The nose of a model helicopter carries its battery on a flat tray that sticks out ahead of the lower deck. Distances are from the mast's axis, forward. The deck's underside ends at 60 mm and takes M2 screws at 32 and 55 mm, 9.5 mm each side of the centre line. The 184 g pack, 124 x 39 x 18 mm, lies centred at 129 mm against the underside, held by two straps round pack and tray. A 27 g speed controller sits on top at 104 mm. A canopy support also stands on top, at 140 mm, with threads 12 mm each side. A key must reach two motor screws from below, at 40.4 ± 0.8 mm and 9.5 mm each side. Allow for landings at ten times gravity. 800 a year, at a low price.

The tray is a cantilever. At 10 g the pack weighs 18 N and hangs 74 mm ahead of the first screws; with the controller that makes about 1,470 N mm. The tray is 36.7 mm wide there, or 27.5 mm less two countersinks, so a 2.5 mm sheet sees 1,470 / (27.5 × 2.5² / 6) = 51 MPa, which phenolic laminate bears. Carbon would be stiffer, but the price speaks against it. The shape is routed and drilled from sheet.

Under the straps the tray is 39 mm wide, the same as the pack, so they pull straight down its sides. It narrows to 29 mm further back, under the deck, and to 20 mm at the front tip.

All six screw holes are countersunk from below; the front pair lies right above the pack, where a raised head would be in its way. Two slots, 3.3 mm wide and 4.9 mm long, let the key follow the motor screws over their adjustment.

The part in build123d (millimetres):

```python
"""Battery tray. x runs aft from the mast's axis, so places ahead of it are negative; z = 0 is the underside."""

from collections import namedtuple
from math import acos, sin, tan
from build123d import *

PZ = (0, 0, 1)
SIDES = (-1, 1)
PITCH = {1.6: 0.35, 2: 0.4, 2.5: 0.45, 3: 0.5}  # ISO metric coarse threads
M2_CLEAR, M2_SINK = 2.2, 4.6
lower_halves = (14.5, 13)
post_y = 9.5
front_post_x = -55
battery_tray_t = 2.5
tray_screw_x = -32
tray_front, tray_rear, tray_half = -178, -27, 19.5
canopy_front = (-140, -6)
motor_screws = 9.5
motor_slide = 0.8
module = 0.5
pinion_teeth, main_teeth, pinion_shift = 11, 150, 0.35
motor_x = -module * ((pinion_teeth + main_teeth) / 2 + pinion_shift)


def outline(corners, plane=Plane.XY):
    """A flat face through corners (u, v), or (u, v, radius) where the corner is rounded."""
    points, turns = [Vector(c[0], c[1]) for c in corners], []
    for k, corner in enumerate(corners):
        here, radius = points[k], corner[2] if len(corner) > 2 else 0
        back, on = (points[k - 1] - here).normalized(), (points[(k + 1) % len(points)] - here).normalized()
        if radius:
            half = acos(back.dot(on)) / 2
            crown = here + (back + on).normalized() * (radius / sin(half) - radius)
            turns.append((here + back * (radius / tan(half)), crown, here + on * (radius / tan(half))))
        else:
            turns.append((here,))
    edges = []
    for turn, following in zip(turns, turns[1:] + turns[:1]):
        if len(turn) == 3:
            edges.append(Edge.make_three_point_arc(*turn))
        if (following[0] - turn[-1]).length > 1e-6:
            edges.append(Edge.make_line(turn[-1], following[0]))
    return plane * Face(Wire(edges))


def mirrored(corners, axis=1):
    """Half an outline, followed by its image: axis 1 mirrors v, axis 0 mirrors u."""
    return [*corners, *[tuple(-v if k == axis else v for k, v in enumerate(c)) for c in reversed(corners) if c[axis]]]


def box_corners(u0, v0, u1, v1, radius=0):
    return [(u0, v0, radius), (u1, v0, radius), (u1, v1, radius), (u0, v1, radius)]


def raise_z(face, z0, z1, mode=Mode.ADD):
    """Extrudes a sketch of the XY plane from z0 to z1."""
    extrude(Pos(0, 0, z0) * face, z1 - z0, dir=PZ, mode=mode)


def through(face, mode=Mode.SUBTRACT, reach=60):
    extrude(Pos(face.normal_at() * -reach) * face, 2 * reach, mode=mode)


Bore = namedtuple("Bore", "kind d at along depth blind mouth far_mouth", defaults=(0,))


def drilled(d, at, along, depth, sink=0):
    return Bore("drill", d, at, along, depth, False, sink)


def tap_drill(hole):
    """Diameter and full depth of the hole under a thread."""
    return hole.d - PITCH[hole.d], hole.depth + 2 * PITCH[hole.d] * hole.blind


def cut_holes(holes):
    for hole in holes:
        r, mouth, far = hole.d / 2, hole.mouth / 2, hole.far_mouth / 2
        section = [(0, 0), *([(mouth, 0), (r, mouth - r)] if mouth else [(r, 0)]), *([(r, hole.depth + r - far), (far, hole.depth)] if far else [(r, hole.depth)])]
        if hole.blind and hole.kind == "tap":
            core, depth = tap_drill(hole)
            section += [(core / 2, hole.depth), (core / 2, depth), (0, depth + 0.3 * core)]
        else:
            section.append((0, hole.depth + 0.3 * hole.d * hole.blind))
        add(Plane(hole.at, z_dir=hole.along) * Solid.revolve(outline(section, Plane.XZ), 360, Axis.Z), mode=Mode.SUBTRACT)


def motor_slot(y, width):
    """Lets a key follow one of the motor's screws over its adjustment."""
    return outline(box_corners(motor_x - width / 2 - motor_slide, y - width / 2, motor_x + width / 2 + motor_slide, y + width / 2, width / 2))


bar_screw_y = 12
battery_tray_holes = [drilled(M2_CLEAR, (x, s * y, 0), PZ, battery_tray_t, M2_SINK)
                      for x, y in ((front_post_x, post_y), (tray_screw_x, post_y), (canopy_front[0], bar_screw_y)) for s in SIDES]

with BuildPart() as tray:
    raise_z(outline(mirrored([(tray_front, 10, 4), (-146, tray_half, 10), (-58, tray_half, 10), (-45, lower_halves[0], 10), (tray_rear, lower_halves[0], 3)])), 0, battery_tray_t)
    for s in SIDES:  # for the key of the motor's screws
        through(motor_slot(s * motor_screws, 3.3))
    cut_holes(battery_tray_holes)

result = tray.part
```
